- Last link of a robot arm: joins the sixth joint to any standard tool, and passes on air and signals.
- Datum: tool face; z toward the arm.
- Tool side: ISO 9409-1-50-4-M6, dowel at 180°.
- Joint side: output face at z = 29, 90 across. It has eleven M4 threads and one 4 mm dowel on a 75 circle, every 30° from 15°, the dowel at 15°. The joint's other side is closed.
- A 95 x 105 x 5 lip seal runs on the joint's housing. The wrist begins at z = 49.
- An air pipe with a 6 mm spigot, 6 long, comes down the axis at 6 bar. Four signal wires come beside it.
- An M8 air fitting and an M8x1 socket must stay reachable with a tool mounted.
- Peak: 310 Nm of tilt, 229 Nm of twist.
- 12 a year.

The M4 screws can only come from the tool side, so they sink in 9.5 mm counterbores, 21 deep, and clamp 8 mm of metal. In tilt the worst of them pulls about 2 x 310 / (11 x 0.0375) = 1.5 kN.

The body is 110 across and 48 high, which leaves 1 mm to the wrist. The seal's seat leaves a 2.5 mm rim. A room 58 across, with its floor at z = 17, takes the wires.

Both ports sit in the rim, so a mounted tool doesn't cover them. The air channel enters at 60° and z = 10, midway between two counterbores, and meets the pipe's hole on the axis. The socket sits at 0° and z = 21, between the joint's dowel and a counterbore, and opens into the room.

Nearly all of this is round, so it is turned from 6061-T6, light at the arm's end, then drilled from both faces and the rim. Only the outside is painted.

The part in CadQuery (millimetres):

```python
"""Tool flange."""

import math
import cadquery as cq


def sin(angle):
    return math.sin(math.radians(angle))


def cos(angle):
    return math.cos(math.radians(angle))


def tan(angle):
    return math.tan(math.radians(angle))


def around(diameter, count, start=0.0):
    """Spots evenly spaced on a bolt circle."""
    return [(diameter / 2 * cos(start + 360 * k / count), diameter / 2 * sin(start + 360 * k / count)) for k in range(count)]


PITCH = {6: 1, 8: 1.25}
TAP_DRILL = {6: 5, 8: 6.8}
CLEAR = 4.5  # ISO 273, medium
WASHER = 9  # ISO 10673, captive: across
DRILL_POINT = 140
LEAD = 0.5  # lead-in chamfer
PRESS = 0.02
PILOT_DEPTH = 4
TOOL_RADIUS, TOOL_ROOM, TOOL_FLOOR = 55, 58, 17
TOOL_HEIGHT = 48
SOCKET_Z = 29  # where the output face of the last joint sits
SOCKET_FLANGE = 8
SEAL = (105, 5)  # outside, wide
SKIRT, SENSOR = 97, 90
ISO_CIRCLE, ISO_PILOT, ISO_PILOT_DEPTH, ISO_DOWEL = 50, 31.5, 5, (-25, 0)
TOOL_AIR, TOOL_SOCKET = (60, 10), (0, 21)  # ports in its rim: angle, height
PORT_FLAT = 53
PIPE_SPIGOT = (6, 6)
TOOL_THREAD = 8
TOOL_PITCH = 1

dowel_spot, *link_spots = around(75, 12, 15)


def drill(plane, spots, d, depth, pilot=None, pilot_depth=None):
    """Blind holes with a drill point, against the plane's normal; the pilot drill goes deeper than the thread or the reamer."""
    outline = [(0, 0), (d / 2, 0), (d / 2, -depth)]
    if pilot:
        outline += [(pilot / 2, -depth), (pilot / 2, -pilot_depth)]
    r, z = outline[-1]
    outline.append((0, z - r / tan(DRILL_POINT / 2)))
    cutter = cq.Workplane("XZ").polyline(outline).close().revolve(360, (0, 0), (0, 1)).val()
    return cq.Workplane(plane).pushPoints(spots).eachpoint(lambda loc: cutter.moved(loc), True)


def tap(plane, spots, d, depth):
    return drill(plane, spots, d, depth, TAP_DRILL[d], depth + 2 * PITCH[d])


def ream(plane, spots, d, depth):
    return drill(plane, spots, d, depth, round(d - 0.2, 1), depth + 1)


def top(z):
    return cq.Plane((0, 0, z), (1, 0, 0), (0, 0, 1))


def port_face(angle, height):
    return cq.Plane((PORT_FLAT * cos(angle), PORT_FLAT * sin(angle), height), (0, 0, 1), (cos(angle), sin(angle), 0))


underside = cq.Plane((0, 0, 0), (1, 0, 0), (0, 0, -1))
air, socket = port_face(*TOOL_AIR), port_face(*TOOL_SOCKET)
seal_floor = TOOL_HEIGHT - SEAL[1]
pilot_top = SOCKET_Z + PILOT_DEPTH

# (radius, z)
outline = [
    (0, ISO_PILOT_DEPTH),
    (ISO_PILOT / 2, ISO_PILOT_DEPTH),
    (ISO_PILOT / 2, LEAD), (ISO_PILOT / 2 + LEAD, 0),
    (TOOL_RADIUS - 2, 0), (TOOL_RADIUS, 2),
    (TOOL_RADIUS, TOOL_HEIGHT - LEAD), (TOOL_RADIUS - LEAD, TOOL_HEIGHT),
    (SEAL[0] / 2 + LEAD, TOOL_HEIGHT), (SEAL[0] / 2, TOOL_HEIGHT - LEAD),
    (SEAL[0] / 2, seal_floor),
    (SKIRT / 2 + LEAD, seal_floor), (SKIRT / 2, seal_floor - LEAD),
    (SKIRT / 2, pilot_top),
    (SENSOR / 2 + LEAD, pilot_top), (SENSOR / 2, pilot_top - LEAD),
    (SENSOR / 2, SOCKET_Z),
    (TOOL_ROOM / 2 + LEAD, SOCKET_Z), (TOOL_ROOM / 2, SOCKET_Z - LEAD),
    (TOOL_ROOM / 2, TOOL_FLOOR),
    (0, TOOL_FLOOR),
]
flange = cq.Workplane("XZ").polyline(outline).close().revolve(360, (0, 0), (0, 1))

# link screws, their heads sunk from below
flange = (
    flange
    .cut(cq.Workplane("XY").pushPoints(link_spots).circle((WASHER + 0.5) / 2).extrude(SOCKET_Z - SOCKET_FLANGE))
    .cut(cq.Workplane("XY").pushPoints(link_spots).circle(CLEAR / 2).extrude(SOCKET_Z))
)

flange = (
    flange
    .cut(tap(underside, around(ISO_CIRCLE, 4, 45), 6, 10))
    .cut(ream(underside, [ISO_DOWEL], 6 - PRESS, 7))
    .cut(ream(top(SOCKET_Z), [dowel_spot], 4 + PRESS, 7))
    .cut(ream(top(TOOL_FLOOR), [(0, 0)], PIPE_SPIGOT[0], PIPE_SPIGOT[1] + 1))  # air pipe
)

# ports in the rim
for face in (air, socket):
    flange = flange.cut(cq.Workplane(face).circle(14 / 2).extrude(5))
flange = (
    flange
    .cut(drill(air, [(0, 0)], 4.5, PORT_FLAT - 1))
    .cut(tap(air, [(0, 0)], 8, 7))
    .cut(cq.Workplane(socket).circle(6 / 2).extrude(-(PORT_FLAT - TOOL_ROOM / 2 + 1)))
    .cut(drill(socket, [(0, 0)], TOOL_THREAD, 7.5, TOOL_THREAD - TOOL_PITCH, 7.5 + 2 * TOOL_PITCH))
)

result = flange
```
